- Outer skin of a tram's side over a bogie, between the wheel arch panel and the windows.
- Datum: the middle of the bay, and heights from the car's zero plane.
- Behind it is a flat steel frame: a beam from 610 to 730 high, a rail from 1,085 to 1,145, posts from 1,350 to 1,430 on either side of the middle, and a 60 wide post in the middle. A 3 mm elastic bead lies between.
- The panel below ends at 648, and the glass above starts at 1,120. The bay's ends are 1,430 from the middle. On the car's door side a doorway begins at each end, and its open door leaves the panel's edge bare.
- Two side lamps, 60 across, are stuck on at 750 either side of the middle, 965 high; each has a 5 mm lead from behind.
- Wash brushes and leaning people press with about 1 kPa; the temperature swings by 50 K.
- 240 a year.

This is a flat sheet whose outline follows from the bay, so what I choose is metal and thickness. The largest field without support is 355 high, between beam and rail. Under 1 kPa a 3 mm aluminium sheet bows there by about 1.2 mm; 2 mm would bow by 4 and look dented. Aluminium 5052 resists salt and takes paint.

The blank is 2,856 x 461, laser-cut, which leaves 2 mm to each end of the bay. It laps the lower beam and the end posts by 78 and the upper rail by 28, so all four edges have a bead. Warming by 50 K moves each end 0.8 mm against the steel, well within a 3 mm bead. The lamps' leads pass through 12 mm holes, which the lamps cover.

As drawn, the panel's end edges are square and sharp from the laser, and at a doorway a passenger's hand can close on them. Before painting, both ends must be sanded to a radius of 0.5 mm on both faces; the program doesn't show this yet.

The part in CadQuery (millimetres):

```python
"""Bogie bay panel."""

import cadquery as cq

BELT_Z = 650
SILL_Z = 1115
DOUBLE_DOOR = (900, 2320)       # doorways, from the car's middle
SINGLE_DOOR = (5180, 6040)
SKIN_T = 3

LEAD_HOLE = 12
BOGIE_BAY = SINGLE_DOOR[0] - DOUBLE_DOOR[1]
MARKER_Y, MARKER_Z = 750, 965


def pair(y):
    return [-y, y]


def side_sheet(width, z0, z1, t=SKIN_T):
    return (
        cq.Workplane("XY")
        .center(0, (z0 + z1) / 2)
        .rect(width - 4, z1 - z0 - 4)
        .extrude(t)
    )


def make_bogie_bay_panel():
    return (
        side_sheet(BOGIE_BAY, BELT_Z, SILL_Z)
        .faces(">Z")
        .workplane(origin=(0, 0, SKIN_T))
        .pushPoints([(y, MARKER_Z) for y in pair(MARKER_Y)])
        .hole(LEAD_HOLE)
    )


result = make_bogie_bay_panel()
```
